- **Purpose:** steadies the top of a tall cup tube in a vending machine. The tube's weight rests below, not on this part.
- **Datum:** the tube's axis; y back, heights from the stay's upper face.
- **Tube:** clear plastic, 84 mm outside, 794 long, its top 34 above the datum height.
- **Below:** the tube stands in a collar 14 high, whose rim is 746 below the datum height. The dropper under it reaches 72 mm from the axis.
- **Wall behind:** sheet metal, front face at y = 165; screws from the front only.
- **Washing:** staff must take the tube out forwards without removing the stay. There is about 110 mm of room above the tube.
- **Load:** light knocks when cups are refilled.
- **Place:** food chamber, wiped daily.
- **Need:** 200 a year.

A flat tongue with a ring reaches from the wall to the tube. It is 1.5 mm stainless 304, 104 mm wide, rounded at the front and folded down 32 mm at the wall. Two tapping screws hold that flange from the front.

The ring's size decides whether the tube comes out. The tube is lifted clear of its collar and its foot swung forward until it can pass down in front of the dropper. For that the foot must move 72 + 42 = 114 mm at 746 mm below the ring: a tilt of asin(114/746) = 8.8°. A hole of 86 mm, 2 mm over the tube, lets it tilt about 11° because the sheet is so thin. A deep collar would jam it.

Upright, the tube has only 1 mm all round, so the stack stays over the dropper. Round the hole 9 mm of sheet is left, which is enough for knocks but not for hanging weight on.

CAD program (build123d, mm):

```python
"""Tube stay. Its ring is wide enough for the tube to be lifted, swung forward and drawn out for washing."""

from build123d import *

X, Y, Z = Vector(1, 0, 0), Vector(0, 1, 0), Vector(0, 0, 1)
BOTH = (-1, 1)
CUT = Mode.SUBTRACT
TAPPING_CLEAR = 4.8


def at(point, way=Z, across=None):
    """A seat: its z axis points along way, out of the face that a screw's head bears on."""
    return Location(Plane(origin=point, z_dir=way, x_dir=across))


def raised(seats, by):
    return [s * Pos(0, 0, by) for s in seats]


WALL = 1.5
CUP_Y = 125
CUP_TUBE_D = 84
LEFT_LINER_Y = 290
STAY_SCREWS = [at((s * 35, LEFT_LINER_Y - CUP_Y - WALL, -20), -Y) for s in BOTH]


def prism(axis, sketch, start, end, mode=Mode.ADD):
    plane, way = {"x": (Plane.YZ, X), "y": (Plane.XZ, Y), "z": (Plane.XY, Z)}[axis]
    extrude(Pos(way * start) * (plane * sketch), amount=end - start, dir=way, mode=mode)


def rods(seats, d, z0, z1, mode=Mode.ADD):
    with Locations(*raised(seats, (z0 + z1) / 2)):
        Cylinder(d / 2, abs(z1 - z0), mode=mode)


def rod(d, z0, z1, seat=Location(), mode=Mode.ADD):
    rods([seat], d, z0, z1, mode)


def holes(seats, d, z0=-10, z1=10):
    rods(seats, d, z0, z1, CUT)


def hole(d, z0, z1, seat=Location()):
    rods([seat], d, z0, z1, CUT)


def polygon(points, radii=()):
    """A closed outline; radii pairs corners with their rounding."""
    with BuildSketch() as s:
        with BuildLine():
            Polyline(*points, close=True)
        make_face()
        for corner, r in radii:
            fillet(s.vertices().sort_by_distance(Vector(corner))[0], r)
    return s.sketch


def bent_section(points, t, r=None):
    """Folded sheet, with right angles; points run along the face that is the outside of the first bend."""
    points, r = [Vector(p) for p in points], r or t
    ways = [(b - a).normalized() for a, b in zip(points, points[1:])]
    turns = [a.cross(b).Z for a, b in zip(ways, ways[1:])]
    inward = [Z.cross(w) * t * turns[0] for w in ways]
    other = [p + v for p, v in zip(points, [inward[0], *(a + b for a, b in zip(inward, inward[1:])), inward[-1]])]
    radii = [pair for p, q, turn in zip(points[1:], other[1:], turns) for pair in zip((p, q), (r + t, r) if turn * turns[0] > 0 else (r, r + t))]
    return polygon(points + other[::-1], radii)


def fold(axis, points, t, start, end, r=None):
    prism(axis, bent_section(points, t, r), start, end)


with BuildPart() as p:
    back = LEFT_LINER_Y - CUP_Y
    fold("x", [(0, 0), (back, 0), (back, -32)], WALL, -52, 52)
    rod(104, -WALL, 0)
    hole(CUP_TUBE_D + 2, -WALL, 0)
    holes(STAY_SCREWS, TAPPING_CLEAR)

result = p.part
```
